- Holds one of the two dowels that locate a vehicle's drive plate on its chassis, so that the steered wheel comes back to the same place after service.
- Below: the top of a chassis tube, 50 mm wide, of which 34 mm is flat between the rounded corners. A 14 mm hole in it lies under the dowel's axis.
- Above: the underside of the drive plate, 26.2 mm higher.
- Dowel: 8 × 20 mm, half of it in the plate. It must stay in this part when the plate is lifted.
- The two dowels stand 530 mm apart, on two separate tubes that are welded into one frame.
- In the plate, one dowel stands in a round hole and the other in a slot, 11 × 8.02 mm, that points at the first.
- Sideways force: up to 1,440 N on one dowel, when the wheel brakes.
- 240 a year.

The plate must rest 26.2 mm above the tube, and the tube's own wall is too thin to hold a dowel. A turned piece of S235, welded on, fills the gap and gives the dowel a proper seat.

The bore is 7.97 mm, a press fit for the 8 mm dowel. Welding would shift and tilt two finished holes. The plate's slot forgives 1.5 mm either way in their distance, but a shift fore and aft would turn the plate, and with only 0.02 mm of play a tilted dowel would jam in it, so I drill and ream both in one jig after the frame is welded. For that the bore goes right through, and drill and reamer run out into the hole in the tube. The piece is welded on solid; the program shows it with its finished bore.

The outside is 28 mm. That leaves a 10 mm wall round the press fit, and 3 mm of the tube's flat on each side for the weld. With 10 mm of dowel in the bore, 1,440 N presses with 18 MPa. Both outer edges have a 0.5 mm chamfer.

The part in CadQuery (millimetres):

```python
"""Dowel boss, with its bore as finished after welding; it is turned without one."""

import cadquery as cq

THIN = 1.52
PLATE_13 = 12.7
DOWEL = 8
LEAD_IN = 0.5
DOWEL_SEAT = DOWEL - 0.03
PAN_TOP = 196
FRAME_TUBE = (50, 100, 4)
FRAME_TOP = PAN_TOP - THIN
ARM_TOP = FRAME_TOP + FRAME_TUBE[1]
YOKE_Z = 260
GEAR_FACE = 22
GEAR_STEP = (138, 3)
SLEW = (90, 210, 25)
SLEW_SEAT = 2
GEAR_Z = YOKE_Z + PLATE_13
SLEW_Z = GEAR_Z + GEAR_FACE + GEAR_STEP[1]
PLATE_Z = SLEW_Z + SLEW[2] - SLEW_SEAT

result = (
    cq.Workplane("XY")
    .circle(28 / 2)
    .extrude(PLATE_Z - ARM_TOP)
    .edges("%CIRCLE")
    .chamfer(LEAD_IN)
    .faces(">Z")
    .workplane()
    .hole(DOWEL_SEAT)
)
```
